At the end of each arm of a six-rotor drone, a two-part pod carries the motor above and its speed controller below. This is the lower part. Datum: where the arm's axis meets the rotor's; x outwards along the arm, z up. The arm rises 3° outwards.

- The upper part meets it at z = 0. It has M3 threads at radius 36, at 0°, 135° and 225° from x, and M4 threads at x = −87, y = ±26.
- Arm tube: 30 mm, ending at x = −48, with a 4.1 mm hole in its underside at x = −57. The two parts must grip it and keep it from turning.
- Controller: 62 mm across, 14 mm high, M3 threads in its base at y = ±22. On its top a block of sockets for the motor's leads stands 8.5 mm higher. It sheds heat through the base.
- Leads come out of the tube and pass over the controller.
- Loads: 147 N of thrust, 5 N·m about z.
- Rain and spray.
- 600 a year.

The controller needs metal against its base and the tube needs a stiff clamp, so one milled 6061 piece does both. It is anodised.

The drum is 90 mm across and 27 mm deep, with 2 mm walls. The 5 mm round on its lower edge thins them to 1.1 mm at the corner with the floor. The controller sits in a 0.7 mm recess that centres it, on 1.8 mm of metal open to the air below. A flaring neck leads to a collar with 6.5 mm of wall round the tube, and the saddle holds the tube over 48 mm. From the tube's end inwards along the arm the joint face is cut back by 0.5 mm, so the two M4 screws close on the tube and not on the upper part. A 4 mm pin hole at x = −57 locks the tube.

The three M3 screws run up through bosses from sunk seats. Since the arm rises outwards, water gathers at the inner side, where a 3 mm drain leaves the floor at x = −36.

The model, in build123d:

```python
"""Pod lower."""

import math
from functools import cache
from build123d import *

ON = (Align.CENTER, Align.CENTER, Align.MIN)
UNDER = (Align.CENTER, Align.CENTER, Align.MAX)
CLEAR = {3: 3.4, 4: 4.5, 5: 5.5, 6: 6.6}  # ISO 273 medium clearance holes
TUBE_D = 30
POD_D = 90
POD_DEPTH = 27
POD_ROUND = 5
POD_WALL, POD_FLOOR, ESC_SEAT = 2, 2.5, 0.7
NECK_R, NECK_FLARE, NECK_DROOP, NECK_TO, BLEND_R = 17.5, 23, 18.5, -36, 3.2
COLLAR_R, COLLAR_FROM, COLLAR_TO = 21.5, -96, -78
EAR_W, EAR_T, EAR_SCREWS, CLAMP_GAP = 62, 7, 52, 0.5
SADDLE_TO, TUBE_END, DOWEL_AT = -44, -48, -57
POD_ROOF, WAY_W = 9.5, 20
POD_SCREW_R, POD_SCREW_ANGLES, POD_BOSS_D, POD_SEAT = 36, (0, 135, 225), 9, 22
ESC, ESC_SCREWS, DRAIN_D, DRAIN_AT = (62, 14), 44, 3, -36


def sin(degrees):
    return math.sin(math.radians(degrees))


def cos(degrees):
    return math.cos(math.radians(degrees))


def polar(r, degrees):
    return (r * cos(degrees), r * sin(degrees))


EAR_X = (COLLAR_FROM + COLLAR_TO) / 2
EAR_HOLES = [(EAR_X, side * EAR_SCREWS / 2) for side in (1, -1)]
POD_SCREWS = [polar(POD_SCREW_R, angle) for angle in POD_SCREW_ANGLES]
ESC_HOLES = [(0, side * ESC_SCREWS / 2) for side in (1, -1)]
ESC_Z = POD_FLOOR - ESC_SEAT - POD_DEPTH


@cache
def pod_skin(neck_height, rounded):
    """Drum, flaring neck and clamp collar, before the pod is split at the tube's axis."""
    with BuildPart() as pod:
        Cylinder(POD_D / 2, 2 * POD_DEPTH)
        if rounded:
            fillet(pod.edges().filter_by(GeomType.CIRCLE), POD_ROUND)
        with BuildSketch(Plane.YZ.offset(COLLAR_TO)):
            Circle(NECK_R)
        with BuildSketch(Plane.YZ.offset(NECK_TO)):
            Ellipse(NECK_FLARE, neck_height)
        loft()
        fillet([e for e in pod.edges() if e.geom_type == GeomType.BSPLINE and -POD_D / 2 - 1 < e.bounding_box().min.X < NECK_TO], BLEND_R)
        with BuildSketch(Plane.YZ.offset(COLLAR_FROM)) as collar:
            Circle(COLLAR_R)
            Rectangle(EAR_W, 2 * EAR_T)
            fillet(collar.vertices().filter_by(lambda v: abs(v.X) < COLLAR_R), BLEND_R)
        extrude(amount=COLLAR_TO - COLLAR_FROM)
        fillet([e for e in pod.edges() if abs(e.center().X - COLLAR_TO) < 0.01 and abs(math.hypot(e.center().Y, e.center().Z) - NECK_R) < 0.01], BLEND_R)
    return pod.part


def pod_room():
    with BuildSketch() as room:
        Circle(POD_D / 2 - POD_WALL)
        for angle in POD_SCREW_ANGLES:
            with Locations(polar(POD_SCREW_R + POD_BOSS_D / 2, angle)):
                SlotCenterToCenter(POD_BOSS_D, POD_BOSS_D, rotation=angle, mode=Mode.SUBTRACT)
        fillet(room.vertices().filter_by(lambda v: abs(math.hypot(v.X, v.Y) - POD_D / 2 + POD_WALL) < 0.01 and v.X > -POD_D / 2 + POD_WALL + 1), BLEND_R)
    return room.sketch


def pod_hollow(depth):
    """The controller's room, the tube's saddle and the cable way between them, to both sides of the split."""
    with BuildPart() as hollow:
        with BuildSketch(Plane.YZ.offset(SADDLE_TO)):
            Circle(TUBE_D / 2)
        extrude(amount=COLLAR_FROM - SADDLE_TO)
        fillet(hollow.edges().sort_by(Axis.X)[-1], BLEND_R)
        extrude(pod_room(), amount=depth, both=True)
        with Locations((SADDLE_TO, 0, 0)):
            Box(WAY_W, WAY_W, 2 * POD_ROOF)
    return hollow.part


with BuildPart() as pod:
    add(pod_skin(NECK_DROOP, True))
    split(bisect_by=Plane.XY, keep=Keep.BOTTOM)
    add(pod_hollow(POD_DEPTH - POD_FLOOR), mode=Mode.SUBTRACT)
    with Locations((0, 0, ESC_Z)):
        Cylinder(ESC[0] / 2 + 0.1, ESC_SEAT, align=ON, mode=Mode.SUBTRACT)
    with Locations((TUBE_END, 0, 0)):  # the slit that lets the collar clamp
        Box(POD_D, POD_D, 2 * CLAMP_GAP, align=(Align.MAX, Align.CENTER, Align.CENTER), mode=Mode.SUBTRACT)
    for d, places in ((CLEAR[3], POD_SCREWS + ESC_HOLES), (CLEAR[4], EAR_HOLES), (4, [(DOWEL_AT, 0)]), (DRAIN_D, [(DRAIN_AT, 0)])):
        with Locations(*places):
            Hole(d / 2)
    with Locations(*[(x, y, -POD_SEAT) for x, y in POD_SCREWS]):
        Cylinder(6.5 / 2, POD_DEPTH, align=UNDER, mode=Mode.SUBTRACT)

result = pod.part
```
